A cover hides the handlebar clamps of an ATV and holds its key switch. The datum is the top of the clamps, on the steering column's axis, where a 3 mm thick, 104 mm wide bracket lies and runs rearward. The clamps reach 28 mm ahead and behind and 50 mm to each side; their screw heads end 11 mm above the datum. The 22.2 mm handlebar passes across, its axis 18.5 mm below. The bracket offers two M4 threads on the column's line, 14 mm to each side. The key switch needs a 16 mm panel hole 38 mm ahead of the axis, with room for its nut and 18 mm of body behind the panel's outer face. Rain, sun and knees reach it; five a year.

The key switch sets the height: its panel lies 25 mm above the datum, which leaves room for the switch body and clears the clamp screws. From there the cover drops 59 mm to hide the clamps' sides.

It is laser-sintered in PA12, as five pieces a year cannot repay a mould. The walls are 2.5 mm, lean in by 7° and end in a 14 mm radius at the top, so a knee meets no sharp edge there. The lower rim, the notches and the rear opening are sintered with square edges, as the model has them, and a knee can also meet these: their outer edges are filed and sanded to a 1 mm radius before the cover is fitted. At five a year this handwork is small.

The cover is open below and goes on from above. A 36 mm wide notch in each side passes the handlebar, and a 106 mm wide opening at the back clears the bracket by 1 mm on each side. Two 13 mm pillars stand on the bracket with their whole feet. Their M4 screws sit at the bottom of 8.5 mm wells and clamp only 5 mm of plastic. The cut for the bracket starts 10 mm behind the axis, 3.5 mm clear of the pillars. If it started on the screws' line, it would leave the pillars' rear halves 1 mm short, and the screws could tip the cover back by about 1°, until its rear edge rests on the bracket.

The model, in FreeCAD:

```python
"""Bar cover. Covers the clamps; it is open below, and notched for the bar and the bracket."""

import math
import FreeCAD as App
import Part
from FreeCAD import Vector

SHEET = 3.04
HEAVY = 9.53
CLEAR = {3: 3.4, 4: 4.5, 5: 5.5, 6: 6.6, 8: 9, 10: 10.5}  # clearance holes


def tan(a): return math.tan(math.radians(a))


COLUMN_TOP = 194
BAR_Z = 222
CLAMP_HEIGHT = BAR_Z - COLUMN_TOP - HEAVY
POD_SCREWS, POD_HEIGHT, KEY_SWITCH_X = [(0, -14), (0, 14)], 22, -38


def rounded_rectangle(x0, x1, y0, y1, z, radius):
    """A wire at height z, with an arc at each corner."""
    centres = [(x1 - radius, y1 - radius), (x0 + radius, y1 - radius),
               (x0 + radius, y0 + radius), (x1 - radius, y0 + radius)]
    arcs = [Part.makeCircle(radius, Vector(x, y, z), Vector(0, 0, 1), 90 * k, 90 * k + 90)
            for k, (x, y) in enumerate(centres)]
    edges = []
    for k, arc in enumerate(arcs):
        edges.append(Part.makeLine(arcs[k - 1].Vertexes[-1].Point, arc.Vertexes[0].Point))
        edges.append(arc)
    return Part.Wire(edges)


def block(x0, x1, y0, y1, z0, z1):
    return Part.makeBox(x1 - x0, y1 - y0, z1 - z0, Vector(x0, y0, z0))


def boss(diameter, z0, z1, at=((0, 0),)):
    return [Part.makeCylinder(diameter / 2, z1 - z0, Vector(x, y, z0)) for x, y in at]


def holes(diameter, at=((0, 0),), z0=-700, z1=700):
    return boss(diameter, z0, z1, at)


low, top = -34, SHEET + POD_HEIGHT


def body(wall):
    """The tapered, rounded block that lies wall inside the outer surface."""
    roof = top - wall
    sections = []
    for z in (low, roof):
        inset = wall + (z - low) * tan(7)
        sections.append(rounded_rectangle(-70 + inset, 54 - inset, -71 + inset, 71 - inset, z, 34 - inset))
    solid = Part.makeLoft(sections, True, True)
    rim = [e for e in solid.Edges if e.CenterOfMass.z > roof - 0.01]
    return solid.makeFillet(14 - wall, rim)


part = body(0).cut(body(2.5))
part = part.multiFuse(boss(13, SHEET, top - 1, POD_SCREWS)).removeSplitter()
part = part.cut(holes(CLEAR[4], POD_SCREWS))
part = part.cut(holes(8.5, POD_SCREWS, SHEET + 5))

# The outer edges of the rim, the notches and the rear opening are filed to a 1 mm radius after sintering
notch_z = -CLAMP_HEIGHT + 2
left, right = 4 - 36 / 2, 4 + 36 / 2
notch = Part.Wire([
    Part.makeLine(Vector(left, -90, -60), Vector(right, -90, -60)),
    Part.makeLine(Vector(right, -90, -60), Vector(right, -90, notch_z)),
    Part.Arc(Vector(right, -90, notch_z), Vector(4, -90, notch_z + 36 / 2), Vector(left, -90, notch_z)).toShape(),
    Part.makeLine(Vector(left, -90, notch_z), Vector(left, -90, -60)),
])
part = part.cut(Part.Face(notch).extrude(Vector(0, 180, 0)))
part = part.cut(block(10, 90, -53, 53, low, SHEET + 1))  # starts behind the pillars, which stand on the bracket
part = part.cut(holes(16.5, [(KEY_SWITCH_X, 0)]))

result = part.removeSplitter()
Part.show(result)
```
